A camera looks up into a convex mirror to see all round a soccer robot. Three pillars hold the mirror's plate over the camera's plate. Datum: the optical axis and the lower plate's top face.

- Upper plate's underside: 179 mm above the datum
- M3 threads in both plates, at the same places: 55.5 and 62.5 mm from the axis, and 15 mm to one side of the pillar's radial line
- Plates: 140 mm across below, 138 mm above
- Mirror: 88 mm across; keep at least 5 mm from it
- Mirror, plate and shade weigh 0.71 kg; knocks reach 25 g from any side
- Hide as little of the view as possible
- The mirror must return to its place after a knock
- 18 a year

To hide little, the pillar is a blade seen edge-on: 15 mm deep along the radius but only 4 mm thick. From the axis it covers about 4.4°.

A knock gives 0.71 kg x 25 g = 174 N. The blade in line with it is the stiffest and takes about 108 N. Held at both ends, it bends with 9.7 N m, or 65 MPa. That moment then twists the folded foot, which is the weak place: about 145 MPa in shear, where S355 yields near 205 MPa. A 3 mm blade would see about 250 MPa there and stay bent.

Steel also folds safely at this thickness, with a 7.5 mm inside radius. Both feet turn to the same side and reach 23 mm, to cover the screws. The blade stands between 51.5 and 66.5 mm from the axis, 7.5 mm clear of the mirror.

It is laser-cut flat and folded twice. The holes are cut with the outline; at 3.4 mm for M3 screws, they leave room for small bend errors.

The model, in build123d:

```python
"""Mirror pillar.

Y points up from the lower plate's top face, and X toward the optical axis, which stands at x = 59, z = 2. The feet turn toward +Z.
"""

from math import radians, tan
from build123d import *

CLEAR = {3: 3.4, 4: 4.5, 5: 5.5, 6: 6.6}  # ISO 273 medium
K_FACTOR = 0.43
VISION_Z = 566
VISION_T = 5
PILLAR_W = 15
PILLAR_T = 4
PILLAR_BEND = 7.5
PILLAR_FOOT = 23
PILLAR_HOLE = (3.5, 17)
MIRROR_Z = 750


def place(origin, z_dir, x_dir=None):
    return Location(Plane(origin, x_dir=x_dir, z_dir=z_dir))


VISION_TOP = VISION_Z + VISION_T


def polygon(corners):
    """A face through corners (x, y), or (x, y, radius) where one is rounded."""
    if sum(a[0] * b[1] - b[0] * a[1] for a, b in zip(corners, [*corners[1:], corners[0]])) < 0:
        corners = corners[::-1]
    face = Face(Wire.make_polygon([(c[0], c[1], 0) for c in corners]))
    for x, y, radius in (c for c in corners if len(c) == 3):
        face = face.fillet_2d(radius, [face.vertices().sort_by_distance((x, y, 0))[0]])
    return face


def symmetric(half):
    """The corners of an outline, from those of its half at +x."""
    return [*half, *((-c[0], *c[1:]) for c in reversed(half) if c[0])]


def allowance(angle, thickness, radius):
    return radians(angle) * (radius + K_FACTOR * thickness)


def deduction(angle, thickness, radius):
    """How much shorter the blank is than its two legs, measured outside to their corner."""
    return 2 * (radius + thickness) * tan(radians(angle / 2)) - allowance(angle, thickness, radius)


def fold(blank, thickness, radius, base, bends):
    """Folds a blank upward. base: a point that stays flat; a bend is (from, to, angle), with its flange on the right."""
    flat, zones = blank.face(), []
    for a, b, angle in bends:
        along, width = Vector(b) - Vector(a), allowance(angle, thickness, radius)
        out = Vector(along.Y, -along.X).normalized()
        zones.append((place(Vector(a) - out * width / 2, (0, 0, 1), out), width, along.length, angle))
    facets = (flat - [z * polygon([(0, -0.01), (w, -0.01), (w, n + 0.01), (0, n + 0.01)]) for z, w, n, _ in zones]).faces()
    extrude(facets.sort_by_distance(base)[0], thickness, dir=(0, 0, 1))
    for zone, width, length, angle in zones:
        plane = Plane(zone)
        axis = Axis(plane.origin + Vector(0, 0, thickness + radius), -plane.y_dir)
        revolve(zone * Face(Wire.make_polygon([(0, 0, 0), (0, length, 0), (0, length, thickness), (0, 0, thickness)])), axis, angle)
        leg = facets.sort_by_distance((zone * Pos(width + 0.1, length / 2, 0)).position)[0]
        add(Solid.extrude(leg, (0, 0, thickness)).translate(-plane.x_dir * width).rotate(axis, angle))


def punch(points, d):
    with Locations(*points):
        Circle(d / 2, mode=Mode.SUBTRACT)


def blank_mirror_pillar():
    height, half, less = MIRROR_Z - VISION_TOP, PILLAR_W / 2, deduction(90, PILLAR_T, PILLAR_BEND)
    with BuildSketch() as blank:
        add(polygon(symmetric([(half, less - PILLAR_FOOT, 4), (half, height + PILLAR_FOOT - less, 4)])))
        punch([(i * PILLAR_HOLE[0], y) for i in (-1, 1) for y in (less - PILLAR_HOLE[1], height + PILLAR_HOLE[1] - less)], CLEAR[3])
    low, high = less / 2, height - less / 2
    return blank.sketch, PILLAR_T, PILLAR_BEND, (0, 50), [((-half, low), (half, low), 90), ((half, high), (-half, high), 90)]


with BuildPart() as part:
    fold(*blank_mirror_pillar())

result = part.part
```
